The lower end of a trumpet's valve casing needs a cover that keeps dirt and dripping oil off the player and comes off by hand for cleaning. The casing's lower end face is the datum. From there up, the casing is threaded M20 x 0.5 for 4.3 mm, then relieved to a shoulder at 6.2 mm.

A 16.56 mm piston moves 16 mm above the cover in about 30 ms and never comes closer than 11 mm to the datum. The air it pushes ahead must not slow it. Valves stand 25 mm apart, each with such a cover. The trumpet is held for hours, so grams count. 3,600 are made a year.

Little force reaches this cover, so air, weight and grip settle its shape. It is turned from both ends in C360 brass and gold plated, with the thread masked.

The thread runs 6 mm up the casing and ends 0.2 mm short of the shoulder, so the cap closes on the casing's end face. Below that face the inside is bored to 18 mm down to a 1.2 mm floor, which takes out 11 g of brass.

One 3 mm hole in the floor vents the valve. The piston displaces 3,450 mm³ in 30 ms, which makes about 16 m/s through the hole and, as the jet narrows, a back pressure of some 400 Pa. On the piston that is about 0.09 N, too little to feel.

A collar 5 mm across is left standing 2 mm above the floor round the hole. If the hole opened level with the floor, all the oil that gathers there could drain out through it onto the player. With the valves upright the collar holds back nearly 0.5 ml, to be wiped out at each cleaning, and it adds 0.2 g.

The grip band is 24 mm across with 60 shallow flutes, and 1 mm stays free between neighbours. Towards the bottom the outside rounds in to 19 mm.

The model, in CadQuery:

```python
"""Bottom cap. z = 0 is its underside; the datum, the casing's lower end face, is at z = 6.5."""

import cadquery as cq

BALUSTER_D = 20
CASING_FOOT = 6.5
FLUTE_D = 1.5
FLUTE_DEPTH = 0.2
CAP_FLUTES = 60
CAP_D = 24
BOTTOM_CAP_H = 12.5


def vee(d, z, depth=0.3):
    """A turned line round a diameter."""
    return [(d, z - depth * 1.2), (d - 2 * depth, z), (d, z + depth * 1.2)]


BOTTOM_CAP = [(19, 0), (23, 3, -4), (CAP_D, 3.5), (CAP_D, 7), (23, 7.6), *vee(22.8, 10, 0.2), (22.2, 12.2), (21.6, BOTTOM_CAP_H)]
BOTTOM_CAP_WELL, VENT = [(5, 3.2), (5, 1.2), (18, 1.2), (18, CASING_FOOT)], 3  # a collar round the vent holds back the oil


def section(outline):
    """The half section between an outline and the z axis."""
    sketch = cq.Workplane("XZ").moveTo(0, outline[0][1])
    for d, z, *radius in outline:
        if radius:
            sketch = sketch.radiusArc((d / 2, z), radius[0])
        else:
            sketch = sketch.lineTo(d / 2, z)
    return sketch.lineTo(0, outline[-1][1]).close()


def turned(outline, *hollows):
    piece = section(outline).revolve(360, (0, 0), (0, 1))
    for hollow in hollows:
        piece = piece.cut(section(hollow).revolve(360, (0, 0), (0, 1)))
    return piece


def hole(d, z0, z1):
    return [(d, min(z0, z1)), (d, max(z0, z1))]


def flute_circle(d):
    return (d + FLUTE_D) / 2 - FLUTE_DEPTH


blank = turned(BOTTOM_CAP, hole(BALUSTER_D, CASING_FOOT, BOTTOM_CAP_H), BOTTOM_CAP_WELL, hole(VENT, 0, CASING_FOOT))
d = CAP_D
count = CAP_FLUTES

flutes = (
    cq.Workplane("XY")
    .polarArray(flute_circle(d), 0, 360, count)
    .eachpoint(cq.Solid.makeCylinder(FLUTE_D / 2, d))
)

result = blank.cut(flutes)
```
